At the end of its outward stroke, an air piston must stop softly against the cylinder's front wall.
- The stop rides on a 6 mm rod and must stay on it without other parts.
- Behind it is a flat flange, 15.6 mm across. At the end of the stroke this flange must be 2 mm from the wall.
- The bore is 16 mm, and the rod's hole in the wall opens to 7 mm. Air enters the bore through a 2 mm hole in its side, centred 1.5 mm from the wall, and must be able to start the return stroke at once.
- Load: 0.05 J per stroke with 141 N of thrust behind it.
- Greased air, 5 to 60 °C.
- 15,000 a year.

The gap fixes the thickness at 2 mm. That is short for a soft stop, so the material must be tough: TPU of 95 Shore A, injection moulded.

The ring is 11 mm across, which leaves 2.5 mm to the bore and keeps the air hole open. Its bore is 5.6 mm and stretches over the 6 mm rod, so it grips by itself.

A nose without slots, pressed on the wall, would shut the air out from under it, over about a quarter of the area that drives the return. Three radial slots, 1.2 mm wide and 0.5 mm deep, let it in. The nose has a 0.6 mm bevel. With slots, bevel and the wall's hole taken off, about 31 mm² meets the wall, or 4.5 MPa under full thrust. How far it gives under the blow is to be tested.

CAD program (CadQuery, mm):

```python
"""Front bumper."""

import math
import cadquery as cq

ROD_D = 6
FRONT_BUMPER_D, FRONT_BUMPER_T, FRONT_BUMPER_GRIP = 11, 2, 0.2
BUMPER_NOSE, BUMPER_DRAFT = 0.6, 1
VENTS, VENT_W, VENT_DEPTH = 3, 1.2, 0.5  # let the air under a seated bumper, so that the whole piston starts the stroke

outer_d = FRONT_BUMPER_D
bore_d = ROD_D - 2 * FRONT_BUMPER_GRIP
thickness = FRONT_BUMPER_T

r, draft = outer_d / 2, thickness * math.tan(math.radians(BUMPER_DRAFT))
ring = (
    cq.Workplane("XZ")
    .polyline([
        (bore_d / 2 + draft, 0),
        (r - draft - BUMPER_NOSE, 0),
        (r - draft, BUMPER_NOSE),
        (r, thickness),
        (bore_d / 2, thickness),
    ])
    .close()
    .revolve(360, (0, 0, 0), (0, 1, 0))
)
vents = (
    cq.Workplane("XY")
    .polarArray(r / 2, 0, 360, VENTS)
    .box(r, VENT_W, VENT_DEPTH, centered=(True, True, False))
)

result = ring.cut(vents)
```
